Design the seat for a robot's laser scanner, 2,000 a year. The scanner is 60 mm square, weighs 250 g and has M3 threads in its base at ±22 mm sideways and ±15 mm fore and aft; its base must lie level, 19.65 mm above the underside of a steel deck. It stands in a 68 mm wide opening of that deck and must come out downward for service, with its seat. The deck has M4 threads at ±49 and ±14 mm from the same centre, and 10 mm is free beneath it; van jolts load the seat with 5 N.

The scanner leaves downward, so its seat is fixed to the deck's underside. A hat section does this in one piece: two feet lie under the deck, and the crown rises through the opening to carry the scanner.

It is laser cut from 1.9 mm DC01, bent and zinc plated. Over its legs it is 63.8 mm wide, which leaves 2.1 mm to each side of the opening. The crown's top is 19.65 mm above the feet's upper faces, as the scanner needs.

At 44 mm deep, it takes both rows of scanner screws with 7 mm beyond their centres. The feet reach out to ±57 mm. All screws, through 3.4 and 4.5 mm holes, are driven from below. With only 5 N to carry, the sheet is chosen for handling and flatness, not strength.

CAD program (build123d, mm):

```python
"""Lidar bracket. Screwed to the deck from below. z = 0 is the underside of its feet, below the scanner's centre; the deck's underside lies at z = 1.9."""

from build123d import *

LIDAR_Y = -194
LIDAR_W = 60
FOIL = 1.21
THIN = 1.9
SHEET = 2.28
STOUT = 3.04
HEAVY = 3.42
SLAB = 6.35
BEND_R = {FOIL: 1.3, THIN: 2, SHEET: 2.5, STOUT: 3.5, HEAVY: 4}
CLEAR = {3: 3.4, 4: 4.5, 5: 5.5, 6: 6.6}
PLATE_Z = 70
STANDOFF_L = 125
PLATE_TOP = PLATE_Z + SLAB
DECK_Z = PLATE_TOP + STANDOFF_L
LIDAR_Z = 221
LIDAR_HOLES = 44
LIDAR_FEET = 49


def both(points):
    """The points, and their mirror images across x = 0."""
    return [(side * p[0], *p[1:]) for p in points for side in (1, -1)]


def grid(size, about=(0, 0)):
    """The four corners of a hole pattern."""
    return [(about[0] + i * size[0] / 2, about[1] + k * size[1] / 2) for i in (1, -1) for k in (1, -1)]


def holes(points, d, plane=Plane.XY, reach=20):
    """Cutters for holes through the sheet that lies at `plane`."""
    return [Solid.make_cylinder(d / 2, 2 * reach, Plane(plane.from_local_coords((*p[:2], -reach)), z_dir=plane.z_dir)) for p in points]


def bent(points, t):
    """The section of a bent sheet: the points run along one face, and the metal lies to their left."""
    face = [Vector(p) for p in points]
    ways = [(b - a).normalized() for a, b in zip(face, face[1:])]
    lefts = [Vector(-w.Y, w.X) for w in (ways[0], *ways, ways[-1])]
    back = [p + (a + b) * (t / (1 + a.dot(b))) for p, a, b in zip(face, lefts, lefts[1:])]
    with BuildSketch() as section:
        Polygon(*(tuple(p)[:2] for p in face + back[::-1]), align=None)
        for k in range(1, len(face) - 1):
            outer, inner = (face[k], back[k]) if ways[k - 1].cross(ways[k]).Z > 0 else (back[k], face[k])
            fillet(vertices().sort_by_distance(outer)[0], BEND_R[t] + t)
            fillet(vertices().sort_by_distance(inner)[0], BEND_R[t])
    return section.sketch


LIDAR_RISE = LIDAR_Z - DECK_Z
LIDAR_SCREWS = both([(LIDAR_FEET, LIDAR_Y + k * 14) for k in (1, -1)])

rise, half, wide = LIDAR_RISE, LIDAR_W / 2, LIDAR_FEET + 8
with BuildPart() as bridge:
    extrude(Plane.XZ * bent([(-wide, 0), (-half, 0), (-half, rise), (half, rise), (half, 0), (wide, 0)], THIN), amount=22, both=True)
    add(holes([(x, y - LIDAR_Y) for x, y in LIDAR_SCREWS], CLEAR[4]), mode=Mode.SUBTRACT)
    add(holes(grid((LIDAR_HOLES, 30)), CLEAR[3], Plane.XY.offset(rise)), mode=Mode.SUBTRACT)

result = bridge.part
```
